This beam closes the front of a nail machine's bed and carries the wire feed. Datum: the wire line at the bed's front face; x points back, z up.

- Bed: its front is 664 mm wide, with the top at z 34. M12 screws at y ±112 and ±172, 10 mm dowels at y ±130, all at z −66. A rib on the bed projects to x −53 within y ±78, from z −100 up.
- Side shafts end at y ±265, z 0. The one at −y has a crank that sweeps a 45 mm radius as far as x −48, and is set by spanner from above.
- Its link runs at x −33 to y −135, where the feed's arm meets it from the front; beyond the crank's sweep both stay above z −28.
- A steel baffle, 72 × 48 × 1.9 mm, keeps fingers from the crank: on the inside of the beam's front wall, with M4 screws at (y, z) (−293, 0), (−237, 0).
- Feed bracket: mounts at x −73; M10 screws at (y, z) (−214, −102), (−133, −96), (−105, −40), (92, −65), (92, −102); 8 mm dowels at (−150, −70), (92, −84).
- The feed's carriage reaches x −67, within y ±40, above z −43.
- Load: 50 kg, 0.3 m ahead of the beam; 1 kN along the wire.
- A chute passes below z −150.
- 120 a year.

The beam is mostly a cover with room behind it, yet it must hold the feed in line. Sand-cast GJL-300 gives both in one piece. Its three hollows open toward the bed with 1.5° of draft, so the pattern forms them without cores. Both faces and the top are then milled.

Two hollows take the shaft ends. They are open at the top for the spanner, and their 14 mm front wall stands 11 mm ahead of the crank. The middle one clears the bed's rib by 4 mm. A notch 176 mm wide, down to z −48, lets wire and carriage through, and a milled way with its floor at z −30 clears the link.

Weight and wire pull tip the beam about its lower edge at z −123. The four bed screws hold it with (500 × 373 + 1,000 × 123) / 57 = 5.4 kN together, little for M12. Their heads are sunk in 13 mm counterbores, so the feed bracket lies flat. There is also a 34 mm hole in front of the crank, and three blind 16 mm holes. Fingers could reach the crank through the 34 mm hole, so the machine must not run without the baffle behind it.

The model, in CadQuery:

```python
"""Front beam. Here x counts from 367 mm behind the bed's front face; y and z count from the wire line."""

import math
import cadquery as cq

DRAFT, CAST_R = 1.5, 6  # cast hollows: degrees, and the radius round their floors
PITCH = {3: 0.5, 4: 0.7, 5: 0.8, 6: 1, 8: 1.25, 10: 1.5, 12: 1.75, 16: 2}
CLEAR = {3: 3.4, 4: 4.5, 5: 5.5, 6: 6.6, 8: 9, 10: 11, 12: 13.5, 16: 17.5}
PED_X = 367
BED_TOP = 34
BEAM_X = -440
DECK = -48
BUTTRESS_X, BUTTRESS_Y, BUTTRESS_FOOT, BUTTRESS_GAP = -420, 78, -100, 4  # it backs the dies
NOTCH_Y, BEAM_Y, BEAM_STEP_Y, BEAM_SOLE = 88, 334, 234, (-123, -89)
DISC_ROOM_Y, DISC_ROOM_FLOOR, LINK_FLOOR = (205, 317), -55, -30
BEAM_SCREWS, BEAM_DOWELS = [(y, -66) for y in (-172, -112, 112, 172)], [(-130, -66), (130, -66)]
BEAM_HOLE_D, BLIND_HOLE_D, BLIND_HOLE_AT = 34, 16, (-410, -32)
BEAM_WALL = 14
BLIND_HOLE_DEPTH = 9
BAFFLE_SCREWS = [(-28, 0), (28, 0)]
SIDE_Y = 265
BRACKET_DOWELS = [(-150, -70), (92, -84)]
BRACKET_LONG, BRACKET_SHORT = [(-133, -96), (-105, -40)], [(-214, -102), (92, -65), (92, -102)]
SIDES = (-1, 1)  # near, far


def symmetric(half):
    """The corners of an outline from those of its right half."""
    return [*half, *((-c[0], *c[1:]) for c in half[::-1])]


def prism(workplane, corners, height):
    """A polygon, extruded; a third number rounds its corner."""
    body = workplane.polyline([c[:2] for c in corners]).close().extrude(height)
    for u, v, r in (c for c in corners if len(c) > 2):
        middle = workplane.plane.toWorldCoords((u, v, height / 2)).toTuple()
        body = body.edges(cq.selectors.NearestToPointSelector(middle)).fillet(r)
    return body


def room(ys, zs, r, floor, mouth):
    """The sand of a cast hollow, with draft toward its mouth. Its corners hold at the floor."""
    section = cq.Sketch().rect(abs(ys[1] - ys[0]), zs[1] - zs[0]).vertices().fillet(r)
    return (
        cq.Workplane("YZ", origin=(floor, 0, 0))
        .center(sum(ys) / 2, sum(zs) / 2)
        .placeSketch(section)
        .extrude(mouth - floor, taper=-DRAFT)
        .faces("<X")
        .edges()
        .fillet(CAST_R)
    )


def bores(d, start, depth, places):
    return cq.Workplane("YZ", origin=(start, 0, 0)).pushPoints(places).circle(d / 2).extrude(depth)


def tapped(d, start, depth, places):
    """Blind threads of the given depth; the core hole goes three pitches further."""
    core = bores(round(d - PITCH[d], 1), start, depth + math.copysign(3 * PITCH[d], depth), places)
    return bores(d, start, depth, places).union(core)


BEAM = symmetric([(NOTCH_Y, DECK, 10), (NOTCH_Y, BED_TOP), (BEAM_Y, BED_TOP), (BEAM_Y, BEAM_SOLE[1], 3), (BEAM_STEP_Y, BEAM_SOLE[1], 10), (BEAM_STEP_Y, BEAM_SOLE[0], 20)])
LINK_WAY_PLAN = [(BEAM_X - 20, -182), (BEAM_X + 15, -182), (BEAM_X + 15, -230, 8), (-378, -230, 8), (-378, -70), (BEAM_X - 20, -70)]

thickness = -PED_X - BEAM_X
beam = prism(cq.Workplane("YZ", origin=(BEAM_X, 0, 0)), BEAM, thickness)

# The hollows for the front ends of the side shafts and for the bed's buttress
mouth = 10 - PED_X
for s in SIDES:
    beam = beam.cut(room([s * y for y in DISC_ROOM_Y], (DISC_ROOM_FLOOR, 70), 10, BEAM_X + BEAM_WALL, mouth))
half = BUTTRESS_Y + BUTTRESS_GAP
beam = beam.cut(room((-half, half), (BUTTRESS_FOOT - BUTTRESS_GAP, 0), 10 + BUTTRESS_GAP, BUTTRESS_X - BUTTRESS_GAP, mouth))

beam = beam.cut(prism(cq.Workplane("XY", origin=(0, 0, LINK_FLOOR)), LINK_WAY_PLAN, 300))
beam = beam.cut(bores(BEAM_HOLE_D, BEAM_X, thickness, [(-SIDE_Y, 0)]))
beam = beam.cut(tapped(4, BEAM_X + BEAM_WALL, -8, [(y - SIDE_Y, z) for y, z in BAFFLE_SCREWS]))
beam = beam.cut(bores(BLIND_HOLE_D, BEAM_X, BLIND_HOLE_DEPTH, [(SIDE_Y, 0)]))
for s in SIDES:
    end_hole = (
        cq.Workplane("XZ", origin=(0, s * BEAM_Y, 0))
        .pushPoints([BLIND_HOLE_AT])
        .circle(BLIND_HOLE_D / 2)
        .extrude(s * BLIND_HOLE_DEPTH)
    )
    beam = beam.cut(end_hole)
beam = beam.cut(bores(CLEAR[12], BEAM_X, thickness, BEAM_SCREWS))
beam = beam.cut(bores(20, BEAM_X, 13, BEAM_SCREWS))
beam = beam.cut(bores(10, -PED_X, -16, BEAM_DOWELS))
beam = beam.cut(bores(8, BEAM_X, 16, BRACKET_DOWELS))
beam = beam.cut(tapped(10, BEAM_X, 26, BRACKET_LONG + BRACKET_SHORT))

result = beam
```
